The toothed ring that turns the head of a vacuum lifter. Datum: the head's seat plane; distances run backward.

- Pinion: 13 teeth, module 3, 20 degrees, profile shift +0.3. Centre distance 226.5 mm. Its teeth lie from 2.4 to 29.4 mm.
- The head must turn about 10.6 times slower than the pinion.
- The ring is carried by a disc of 385.8 mm diameter and 6.35 mm thickness, which starts at the datum and is welded in.
- A still plate behind begins at 34.9 mm.
- The drive is rated at 850 N m at the head, with peaks of 1,300 N m, at 1.3 rpm; normal work asks 353 N m at most.
- The teeth run in the open, with grease, in site dust.
- Furnace hardening after welding would warp the ring and is ruled out.
- 60 a year.

The centre distance and ratio give 138 teeth. The pinion's +0.3 shift is matched by -0.3 here, which keeps the 226.5 mm and makes the ring 418 mm over its tips.

At 850 N m the tooth force is 850 / 0.207 = 4.1 kN. The ring is 25.4 mm thick and shares 23 mm of face with the pinion. Flank pressure then comes to about 950 MPa, and 1,170 at a peak, too much for mild plate. As hardening is ruled out, I take 42CrMo4 plate that is sold tempered to 30 HRC. Life at full torque still has to be tested; normal work asks under half of it.

The blank is a ring cut by laser, with a bore of 386 mm that leaves 0.1 a side for the disc. Under the teeth 9.3 mm of metal remains. This steel cracks if welded cold, so the ring is preheated. The teeth are hobbed after the weld, and so run true whatever the heat did.

The part in CadQuery (millimetres):

```python
"""Gear rim. Of plate that is sold tempered to 30 HRC: its flanks bear 1200 MPa, and see 950 at the drive's rated torque."""

import math
import cadquery as cq

RIM_PLATE = 25.4
MODULE = 3
WHEEL_TEETH = 138
TOOTH_SHIFT = 0.3
BACKLASH = 0.3
RIM_BORE = 386


def polar(r, angle):
    return cq.Vector(r * math.cos(math.radians(angle)), r * math.sin(math.radians(angle)), 0)


def gear_outline(teeth, shift):
    """Involute teeth, 20 degrees, with one tooth on the x axis."""
    pitch, angle = MODULE * teeth / 2, math.radians(20)
    base, tip, root = pitch * math.cos(angle), pitch + MODULE * (1 + shift), pitch - MODULE * (1.25 - shift)
    involute = lambda a: math.tan(a) - a
    half = (MODULE * (math.pi / 2 + 2 * shift * math.tan(angle)) - BACKLASH) / (2 * pitch) + involute(angle)
    flank = lambda r: math.degrees(half - involute(math.acos(base / r)))
    radii = [root, (2 * root + tip) / 3, tip]
    edges = []
    for k in range(teeth):
        a, following = 360 * k / teeth, 360 * (k + 1) / teeth
        edges.append(cq.Edge.makeThreePointArc(*[polar(r, a - flank(r)) for r in radii]))
        edges.append(cq.Edge.makeThreePointArc(polar(tip, a - flank(tip)), polar(tip, a), polar(tip, a + flank(tip))))
        edges.append(cq.Edge.makeThreePointArc(*[polar(r, a + flank(r)) for r in reversed(radii)]))
        edges.append(cq.Edge.makeThreePointArc(polar(root, a + flank(root)), polar(root, (a + following) / 2), polar(root, following - flank(root))))
    return cq.Wire.assembleEdges(edges)


result = (
    cq.Workplane("XY")
    .add(gear_outline(WHEEL_TEETH, -TOOTH_SHIFT))
    .toPending()
    .extrude(RIM_PLATE)
    .faces(">Z")
    .workplane(origin=(0, 0, 0))
    .hole(RIM_BORE)
)
```
